Please design a stiffener for the floor of a control drawer. The floor is 1.2 mm steel sheet, 600 mm from front to back and up to 880 mm wide. It has upturned edges all round, but its middle is soft.

The drawer carries up to 12 kg of controllers and wiring. Assume that half of it, 60 N, rests on the stiffener, spread along its length. It runs from front to back under the middle of the floor and hands its load to the front and rear edges.

Screws that hold the equipment stick out up to 8 mm below the floor. In the tighter drawer their rows leave a lane 29 mm wide between screw centres. At least 60 mm below the floor is free. The drawer is painted after assembly. There are two drawers per bench, so 300 a year.

An angle folded from the same 1.21 mm DC01 sheet as the floor does this with one bend, and welds to it without a mismatch in thickness.

Its foot is 16 mm wide. In the 29 mm lane that leaves several millimetres to the screw points on each side. The upright is 25 mm high and gives the stiffness.

At 590 mm long it ends 5 mm short of the tray at front and rear, clear of the bends there. With 60 N spread over it, the moment is 60 x 590 / 8 = 4,400 N mm. The angle alone has about 3,170 mm⁴, with 17 mm to its far edge, so it sees 24 MPa and sags about 0.24 mm. The floor welded to it only helps.

It has no holes. It is painted with the drawer, after welding.

CAD program (build123d, mm):

```python
"""Tray rib."""

from functools import cache
from build123d import *

X = Vector(1, 0, 0)
Z = Vector(0, 0, 1)


def both(size, middle=0):
    return (middle - size, middle + size)


SHEET = 1.21
TRAY_Y = (89, 689)
RIB = (16, 25)


def block(x, y, z, mode=Mode.ADD, r=0):
    """A block between pairs of coordinates; r rounds its upright edges."""
    with BuildSketch(Plane.XY.offset(min(z))) as outline:
        with Locations((sum(x) / 2, sum(y) / 2)):
            size = abs(x[1] - x[0]), abs(y[1] - y[0])
            RectangleRounded(*size, r) if r else Rectangle(*size)
    extrude(outline.sketch, abs(z[1] - z[0]), dir=Z, mode=mode)


def prism(corners, plane, length, mode=Mode.ADD):
    """An outline drawn on a plane and pushed along its normal; a corner's third number is its radius."""
    with BuildSketch(plane) as outline:
        with BuildLine():
            Polyline(*[c[:2] for c in corners], close=True)
        make_face()
        for x, y, r in [c for c in corners if len(c) > 2]:
            fillet(outline.vertices().sort_by_distance((x, y, 0))[0], r)
    extrude(outline.sketch, length, dir=plane.z_dir, mode=mode)


def flange(side, edge, span, height, t):
    """A wall folded up at one thickness' radius; edge is its outer face, side the way that this looks."""
    out = side.X + side.Y
    plane = Plane.YZ.offset(span[0]) if side.Y else Plane.XZ.offset(-span[1])
    root = edge - out * 2 * t
    prism([(root, 0), (edge, 0, 2 * t - 0.001), (edge, height), (edge - out * t, height), (edge - out * t, t, t - 0.001), (root, t)], plane, span[1] - span[0])


@cache
def make_tray_rib():
    """Lies under a tray from front to back. Drawn upside down: z = 0 is the foot's face that is welded to the floor, and the upright hangs down from it."""
    (foot, height), span = RIB, both((TRAY_Y[1] - TRAY_Y[0]) / 2 - 5)
    with BuildPart() as rib:
        block((2 * SHEET, foot), span, (0, SHEET))
        flange(-X, 0, span, height, SHEET)
    return rib.part


result = make_tray_rib()
```
